A robot arm stands on top of a cabinet, and four corner columns carry it. Each column is welded to a foot bar below and to rails and a plate at the top.

- Foot bar top to deck underside: 508 mm.
- Outer faces of the left and right columns are 547 mm apart. A controller 453 mm wide must slide out between them.
- Along the cabinet, 87 mm are free for each column, from the inside of the end panel to the ring nut of a stop button in the side panel. The button sits beside the front right column only, but all four columns are alike.
- Side panel and end panel meet in a vertical seam on the column's outer face. Each is held by M5 screws 20 mm from the seam, at 34, 252 and 470 mm above the foot bar. The inside cannot be reached with a spanner once welded.
- At the arm's peak torque and a hard stop of the vehicle, a column sees 100 N m of bending across the cabinet. It should lean less than 0.5 mm.

Number a year: 200.

Stiffness, and threads that can be reached from one side only, decide this column. I saw it from 40 x 80 x 5 mm hollow section in S235, which welds readily to its neighbours.

The 80 mm face looks outward. The seam runs down its middle, and both rows of screws, 40 mm apart, land on flat wall. The 40 mm side lies across the cabinet and leaves 467 mm between columns for the 453 mm controller.

The 5 mm wall holds six turns of M5, so the six holes are tapped straight into it; a 3 mm wall would hold fewer than four.

In bending across the cabinet, the second moment of area is about 246,000 mm⁴ with the rounded corners. As a free cantilever under 100 N m the column leans 100,000 x 508² / (2 x 210,000 x 246,000) = 0.25 mm, and the welded rails reduce that. Stress stays near 8 MPa.

Both ends are sawn square, to a length of 508 mm.

CAD program (OpenSCAD, mm):

```openscad
// Frame upright.

$fn = 96;

SHEET = 1.9;
PAD = 7.94;
BASE_TOP = 312;
DECK = 830;
FRAME_TOP = DECK - SHEET;
PANEL_SCREWS = [354, 572, 790];
SCREW_SPREAD = 20;
TUBE = 40;
UPRIGHT = 80;
UPRIGHT_WALL = 5;
UPRIGHT_Z = BASE_TOP + PAD;
SIDES = [1, -1];
eps = 0.01;

// A hole that runs from the origin down the z axis.
module drilled(d, depth) {
    translate([0, 0, -depth - eps])
        cylinder(d = d, h = depth + 2 * eps);
}

module rounded_rectangle(w, h, r) {
    offset(r = r)
        square([w - 2 * r, h - 2 * r], center = true);
}

module hollow_section(w, h, wall) {
    difference() {
        rounded_rectangle(w, h, 2 * wall);
        rounded_rectangle(w - 2 * wall, h - 2 * wall, wall);
    }
}

module upright() {
    difference() {
        linear_extrude(height = FRAME_TOP - UPRIGHT_Z)
            hollow_section(TUBE, UPRIGHT, UPRIGHT_WALL);
        for (s = SIDES, z = PANEL_SCREWS)
            translate([TUBE / 2, s * SCREW_SPREAD, z - UPRIGHT_Z])
                rotate([0, 90, 0])
                    drilled(5, UPRIGHT_WALL);
    }
}

upright();
```
